In the robot's wrist, a tubular shaft hands its drive to a toothed belt. A thinner shaft runs inside the tube and comes out ahead of it. We need one part that carries the belt and also supports the thin shaft's front bearing.

Take the belt's middle as datum, forward positive. The tube, 17 outside and 12 inside, ends at +14. The bearing is a 607 (7 x 19 x 6), and the thin shaft's shoulder for it is at +14.5. The next pulley, with its 0.5 mm shim, starts at +20.5. Screw heads behind it reach to -6.2. The part is fitted from the front through a 47 mm hole.

The belt is 6 AT3, and its far pulley has 36 teeth and flanges; the ratio is 1:1. Peak torque is 0.8 N m at up to 4,900 rpm, in a dry chamber. We build 1,500 a year.

Putting the bearing in the pulley itself keeps both shafts on one line and needs no extra housing. The part is sawn from AT3 toothed bar in 7075-T6, turned and broached.

A ratio of 1:1 gives 36 teeth, about 34 mm across, which passes the 47 mm hole. The far pulley guides the belt, so there are no flanges here. The teeth are 9 wide for a 6 mm belt and stay 1.7 mm off the screw heads.

A 28 mm hub runs 16 mm forward, to +20.5. Its last 6 mm are bored for the 607, which is pressed with retaining compound against the step down to the 17 mm bore. That puts the bearing at +14.5, half a millimetre beyond the tube's end, with 4.5 mm of wall round it.

A 2 mm key drives the pulley, and an M4 set screw through the hub holds it along the tube.

The part in FreeCAD (millimetres):

```python
"""A5 front pulley. z points forward from the rear end of the teeth; the belt's middle is at z = 4.5."""

import math
import FreeCAD as App
import Part
from FreeCAD import Vector

PRESS = 0.01  # off the diameter of a seat whose bearing is pressed against a shoulder with retaining compound
BEARINGS = {  # bore, outside, width, inner ring's outside
    607: (7, 19, 6, 10.6),
}


def polar(radius, angle, centre=(0, 0)):
    return centre[0] + radius * math.cos(math.radians(angle)), centre[1] + radius * math.sin(math.radians(angle))


def broken(corners):
    """A closed section from (diameter, z) or (diameter, z, chamfer), with its chamfers."""
    points, out = [Vector(c[0] / 2, 0, c[1]) for c in corners], []
    for k, (corner, p) in enumerate(zip(corners, points)):
        beside = points[k - 1], points[(k + 1) % len(points)]
        out += [p + (q - p).normalize() * corner[2] for q in beside] if len(corner) > 2 else [p]
    return out


def outline(points):
    return Part.Face(Part.makePolygon([*points, points[0]]))


KEY, KEYWAY = (8, 2), 0.9  # DIN 6885 A, 2 x 2 x 8, which the thin tubes also take; its depth in the hub

BELT_PITCH = 3
PITCH_LINE = 0.2
AT3_FLOOR, AT3_DEPTH, AT3_FLANK = 1.55, 1, 25  # the AT3 groove with reduced backlash: the belt's tooth, 1.5 at its tip and 1.1 high, bears on the floor and keeps the cords off the crests

teeth, bore, width = 36, 17, 9
hub = (28, 16)  # diameter, length
bearing = 607  # seated in the hub's end
radius = teeth * BELT_PITCH / (2 * math.pi) - PITCH_LINE
length = width + hub[1]


def grooves():
    """The AT3 profile, with a crest on the x axis."""
    floor = [(radius - AT3_DEPTH, s * AT3_FLOOR / 2) for s in (1, -1)]
    corners = [*floor, polar(1.2 * AT3_DEPTH, -AT3_FLANK, floor[1]), polar(1.2 * AT3_DEPTH, AT3_FLANK, floor[0])]
    gap = outline([Vector(x, y, -1) for x, y in corners]).extrude(Vector(0, 0, width + 2))
    return [gap.rotated(Vector(0, 0, 0), Vector(0, 0, 1), (k + 0.5) * 360 / teeth) for k in range(teeth)]


def blank():
    _, seat, seat_width, _ = BEARINGS[bearing]
    outside = [(2 * radius, 0, 0.3), (2 * radius, width, 0.3), (hub[0], width), (hub[0], length, 0.3)]
    inside = [(bore, 0, 0.3), (bore, length - seat_width), (seat - PRESS, length - seat_width), (seat - PRESS, length, 0.3)]
    section = outline(broken([*outside, *inside[::-1]]))
    return section.revolve(Vector(0, 0, 0), Vector(0, 0, 1), 360)


pulley = blank().cut(grooves())

keyway = Part.makeBox(bore / 2 + KEYWAY, KEY[1], length + 1, Vector(0, -KEY[1] / 2, -1))
pulley = pulley.cut(keyway)

# M4 set screw, through the hub's wall into the bore
set_screw = Part.makeCylinder(4 / 2, hub[0] / 2 + 1 - (bore / 2 - 1), Vector(0, bore / 2 - 1, width + 5), Vector(0, 1, 0))
pulley = pulley.cut(set_screw)

result = pulley
Part.show(result)
```
